This post on the robot's turret holds the fixed end of the rod that keeps the tool level. Datum: the centre of its seat on the turret, x forward, y up, z outward.

- Seat: a machined pad 95 × 65 mm, four M8 threads at x ±29, y ±21, and two hardened 12 mm dowels at x ±32, y 0, standing out 15.
- Rod pin: 30 mm, axis along z at x −89, y 314.6. It is held from outside by four M5 on a 52 mm circle, and needs support from z 0 to 30.
- The rod swings on the inner side, from z −2 inward.
- The arm's hub, 133 mm in radius, turns about x 180, y 199.6.

Normal work turns the post on its seat with 290 N m. On the arm's buffer the rod pulls 6.1 kN, 12° above level, and the post must not yield. Scale and heat. 400 a year.

The rod's line passes 326 mm from the seat's centre, so the buffer case gives 6.1 × 0.326 = 1,990 N m. The post is an upright bar with a knee into a broad foot, sand cast flat in ductile iron (yield 320 MPa).

- The bar is 48 × 26 mm, with 6 mm pockets on both sides. Just above the knee it sees about 1,540 N m on 9,070 mm³, or 170 MPa. The knee's inside corner runs higher, an estimated 300, so it has a 24 mm radius and the bar's full thickness.
- The foot is 24 mm thick and stands on a machined facing of 84 × 58. The M8 heads are sunk 8 mm.
- Four M8 hold about 645 N m by friction, enough for normal work. The dowels take the rest, 21 kN each, in reamed holes 16 deep.
- The eye is 30 mm wide and bored 30 mm. The bar stands 2 mm back from its inner face, clear of the rod.

The model, in CadQuery:

```python
"""Link post. The axes are the datum's, but the origin is the turret's: the centre of the seat lies at x 0, y 303, z 156."""

import cadquery as cq

DRAFT = 1.5
LEAD_IN = 0.5

SHOULDER_AT = (180, 502.6)
REAR_PIN = (-269, 115)
POST_PIN = (SHOULDER_AT[0] + REAR_PIN[0], SHOULDER_AT[1] + REAR_PIN[1])
POST_FACE = 156
POST_Y = 303
POST_SCREWS = (58, 42)
POST_DOWEL, POST_DOWELS = (12, 30), [(-32, 0), (32, 0)]  # hardened: they keep the post from turning on its screws
POST_DOWEL_HOLE = POST_DOWEL[1] / 2 + 1
LINK_IN = POST_FACE
EYE_W = 30
EYE_R = 34
LINK_OUT, LINK_MID, LINK_T, PANEL = LINK_IN + EYE_W, LINK_IN + EYE_W / 2, 26, 6
PIN_D = 30
PIN_SCREWS = 52
POST_BAR = [(-112, 600), (-112, 284, 52), (-50, 284, 12), (-44, 270, 8), (46, 270, 8), (46, 336, 8), (-64, 336, 24), (-64, 600)]
POST_FOOT_T, POST_RAMP, POST_FACING = 24, (-52, -40), (84, 58)  # the ramp leads down from the bar to the foot; the facing lies under the foot


def outline(points):
    """A polygon through (x, y), or (x, y, r) where the corner is rounded."""
    sketch = cq.Sketch().polygon([p[:2] for p in points + points[:1]])
    for x, y, r in (p for p in points if len(p) == 3):
        sketch = sketch.reset().vertices(cq.NearestToPointSelector((x, y, 0))).fillet(r)
    return sketch.reset()


def oblong(w, h, r):
    return cq.Sketch().rect(w, h).vertices().fillet(r).reset()


def post_body():
    foot = LINK_IN + POST_FOOT_T
    middle = (0, 0, LINK_MID)

    # bar, drafted both ways from the parting
    bar = (
        cq.Workplane("XY", origin=middle)
        .placeSketch(outline(POST_BAR))
        .extrude(LINK_T / 2, taper=DRAFT)
        .mirror("XY", middle, union=True)
        .faces("<Z or >Z")
        .edges()
        .fillet(3)
    )
    ramp = (
        cq.Workplane("XZ", origin=(0, POST_Y + 50, 0))
        .placeSketch(outline([(POST_RAMP[0], LINK_OUT), (POST_RAMP[1], foot, 10), (50, foot), (50, LINK_OUT)]))
        .extrude(100)
    )
    facing = (
        cq.Workplane("XY", origin=(0, POST_Y, LINK_MID - LINK_T / 2))
        .placeSketch(oblong(*POST_FACING, 8))
        .extrude(LINK_IN - (LINK_MID - LINK_T / 2), taper=DRAFT)
    )
    eye = (
        cq.Workplane("XY", origin=(*POST_PIN, LINK_MID))
        .circle(EYE_R)
        .extrude(EYE_W / 2, taper=DRAFT)
        .mirror("XY", middle, union=True)
    )
    panel = (
        cq.Workplane("XY", origin=(-88, 452, LINK_MID + LINK_T / 2))
        .placeSketch(oblong(28, 234, 12))
        .extrude(-PANEL, taper=20)
        .faces("<Z")
        .edges()
        .fillet(3)
    )
    return bar.cut(ramp).union(facing).union(eye).cut(panel).cut(panel.mirror("XY", middle))


def make_link_post():
    return (
        post_body()
        # eye, and the M5 threads round it
        .copyWorkplane(cq.Workplane("XY", origin=(*POST_PIN, LINK_OUT)))
        .pushPoints([(0, 0)])
        .cskHole(PIN_D, PIN_D + 2 * LEAD_IN, 90)
        .polarArray(PIN_SCREWS / 2, 0, 360, 4)
        .cboreHole(4.2, 5, 12, 13.6)
        # foot: M8 cap screws
        .copyWorkplane(cq.Workplane("XY", origin=(0, POST_Y, LINK_IN + POST_FOOT_T)))
        .rarray(*POST_SCREWS, 2, 2)
        .cboreHole(9, 15, 8)
        # dowels
        .copyWorkplane(cq.Workplane(cq.Plane(origin=(0, POST_Y, LINK_IN), xDir=(1, 0, 0), normal=(0, 0, -1))))
        .pushPoints(POST_DOWELS)
        .hole(POST_DOWEL[0], POST_DOWEL_HOLE)
    )


result = make_link_post()
```
